Grease for a bearing at the far end of a long trough is pumped in from the other end, where a person can reach; this part carries it there along the trough's outer wall. Its centre line keeps 8 mm from the wall. From the corner where it turns upward, the level run goes 3170 mm to the stop in a banjo fitting, and the rise goes 186 mm to the stop in a straight coupling. Both are cutting-ring fittings for 6 mm pipe. Four clips hold the run at 132, 982, 1832 and 2682 mm from the corner. The rise passes through a gap 37 mm wide, 18 mm from one side. Pressure reaches 100 bar, with coolant outside. 200 a year.

Steel tube suits cutting rings and stands up to knocks under a machine, so I take S235 tube of 6 x 1 mm, painted outside except within the fittings, where the rings need bare steel. At 100 bar the wall sees 10 x 4 / 2 = 20 MPa, which is little. The 4 mm bore holds about 42 cm³ of grease over the length, and this must be filled once before any reaches the bearing.

The pipe is one piece with a single bend, so there is no joint along the trough to leak. Its radius of 24 mm is four times the diameter and needs no mandrel. Cut length is 3170 + 186 - 48 + 38 = 3346 mm.

Both ends stay straight well beyond the fittings, as the rings must bite on round, unbent tube.

The model, in build123d:

```python
"""Grease pipe. About the corner of its centre line: the level run goes along +y to the banjo fitting, and the rise along +z to the straight coupling."""

from build123d import *

BASE_Z = 140  # underside of the trough
TROUGH_H = 156
MID = TROUGH_H / 2  # height of the level run's centre line above the underside
TAIL_Y, TAIL_Z = 4203.7, BASE_Z + MID
BANJO_SEAT = 16
PIPE_D = 6
PIPE_T = 1
PIPE_R = 24
UNION_SEAT = 6
RISER_Y = 1018
NIPPLE_Z = (410, 435)
CUT = Mode.SUBTRACT
X = Vector(1, 0, 0)
Y = Vector(0, 1, 0)


def across(axis, at):
    """The sketch plane square to an axis: (y, z) across X, (x, z) across Y, (x, y) across Z."""
    return Plane.YZ.offset(at) if axis == X else Plane.XZ.offset(-at) if axis == Y else Plane.XY.offset(at)


PIPE_RUN, PIPE_RISE = TAIL_Y - BANJO_SEAT - RISER_Y, NIPPLE_Z[0] - UNION_SEAT - TAIL_Z

with BuildPart() as pipe:
    with BuildLine(Plane.YZ) as way:
        FilletPolyline((PIPE_RUN, 0), (0, 0), (0, PIPE_RISE), radius=PIPE_R)
    with BuildSketch(across(Y, PIPE_RUN)):
        Circle(PIPE_D / 2)
        Circle(PIPE_D / 2 - PIPE_T, mode=CUT)
    sweep(path=way.line)

result = pipe.part
```
